Each crawler's camera lift has two of these, so plan for 240 a year. The part is the plain rear bar of a parallelogram, one on each side, and swings by hand between 18° and 68°.

Its pivots are 216 mm apart. At each end two flanged bushes are pressed in from opposite sides: 10 mm seat, flange 18 mm across and 1.9 mm thick. At the upper end a shoulder screw leaves 10 mm for link and flanges together, and the link must turn there with little side play. At the lower end disc springs squeeze the flanges with up to 2.7 kN, to give friction.

Along the bar the load is small: about 300 N if the camera hits something at full drive. One link also has a 6 mm cable tied to its outer face. It works in sewage and is hosed down.

Three hundred newtons through the eye, (20 - 10) × 6 = 60 mm², is 5 MPa. Strength therefore decides nothing. The bushes, the side play and stiffness against sideways knocks do.

The thickness follows from the upper screw: 10 mm less two flanges of 1.9 mm leaves 6.2 mm. At 6 mm the link has 0.2 mm of play. Rolled plate varies too much for that, so I cut the link by laser from 6.35 mm stainless 304 and grind it to 6 mm.

The eyes are 20 mm across and back the whole 18 mm flange. At the lower pivot the squeeze is then 2.7 kN on 176 mm², about 15 MPa. The bar between them is straight and 17 mm wide, with flat faces for the cable.

Both 10 mm bores are drilled and reamed in one jig. All links then have the same length, and the parallelogram does not bind.

CAD program (build123d, mm):

```python
"""Rear link."""

from dataclasses import dataclass
from math import radians, tan
from build123d import *

UP = (0, 0, 1)
DOWN = (0, 0, -1)
LINK_L = 216
LINK_W = 17
LINK_T = 6
LINK_EYE = 20
BUSH_SEAT = 10
COARSE = {2: 0.4, 2.5: 0.45, 3: 0.5, 4: 0.7, 5: 0.8, 6: 1, 8: 1.25}
DRILL_POINT = 140


@dataclass
class Holes:
    """A group of like holes: their mouths, the way in, diameter and depth."""

    name: str
    at: list
    way: tuple
    d: float
    depth: float
    tapped: float = 0  # length of thread
    pitch: float = 0  # if not coarse
    reamed: bool = False
    head: tuple = ()  # counterbore: diameter, depth
    sink: float = 0  # countersink's diameter
    through: bool = False
    point: float = DRILL_POINT

    @property
    def core(self):
        """Diameter of the drill."""
        return round(self.d - (self.pitch or COARSE[self.d]), 2) if self.tapped else round(self.d - 0.2, 1) if self.reamed else self.d

    @property
    def drilled(self):
        """Depth of the drill's full diameter."""
        return self.depth + (0.8 if self.reamed and not self.through else 0)

    def outline(self):
        sized = self.tapped or self.depth
        if self.head:
            mouth = [(self.head[0], 0), self.head, (self.d, self.head[1])]
        elif self.sink:
            mouth = [(self.sink, 0), (self.d, (self.sink - self.d) / 2)]
        else:
            mouth = [(self.d, 0)]
        core = [(self.core, sized), (self.core, self.drilled)] if self.drilled > sized else []
        point = 0 if self.through else self.core / 2 / tan(radians(self.point / 2))
        return list(dict.fromkeys([(0, 0), *mouth, (self.d, sized), *core, (0, self.drilled + point)]))


def corners(profile):
    """A turned profile's points (diameter, height, and a chamfer if there is one) as (radius, height)."""
    points = [Vector(p[0] / 2, p[1]) for p in profile]
    out = []
    for k, (given, p) in enumerate(zip(profile, points)):
        neighbours = (points[k - 1], points[(k + 1) % len(points)])
        out += [p + (q - p).normalized() * given[2] for q in neighbours] if len(given) > 2 else [p]
    return [(p.X, p.Y) for p in out]


def half_section(profile):
    with BuildSketch(Plane.XZ) as sketch:
        with BuildLine():
            Polyline(*corners(profile), close=True)
        make_face()
    return sketch.sketch


def turned(profile):
    with BuildPart() as part:
        revolve(half_section(profile), Axis.Z)
    return part.part


def drill(groups):
    """Cuts the holes in the piece being built."""
    for holes in groups:
        hole = turned(holes.outline())
        add([Plane(tuple(at), z_dir=holes.way).location * hole for at in holes.at], mode=Mode.SUBTRACT)


LINK_HOLES = [Holes("pivot bushes", [(x, 0, LINK_T) for x in (0, LINK_L)], DOWN, BUSH_SEAT, LINK_T, reamed=True, through=True)]


def link_outline(crank=0):
    """A flat bar with two eyes; crank sets its knee, just below the upper eye, off toward the front."""
    half, knee = LINK_W / 2, LINK_L - LINK_EYE
    with BuildSketch() as sketch:
        Polygon((0, -half), (knee, -half - crank), (LINK_L, -half), (LINK_L, half), (knee, half - crank), (0, half), align=None)
        with Locations((0, 0), (LINK_L, 0)):
            Circle(LINK_EYE / 2)
    return sketch.sketch


with BuildPart() as link:
    extrude(link_outline(), LINK_T, dir=UP)
    drill(LINK_HOLES)

result = link.part
```
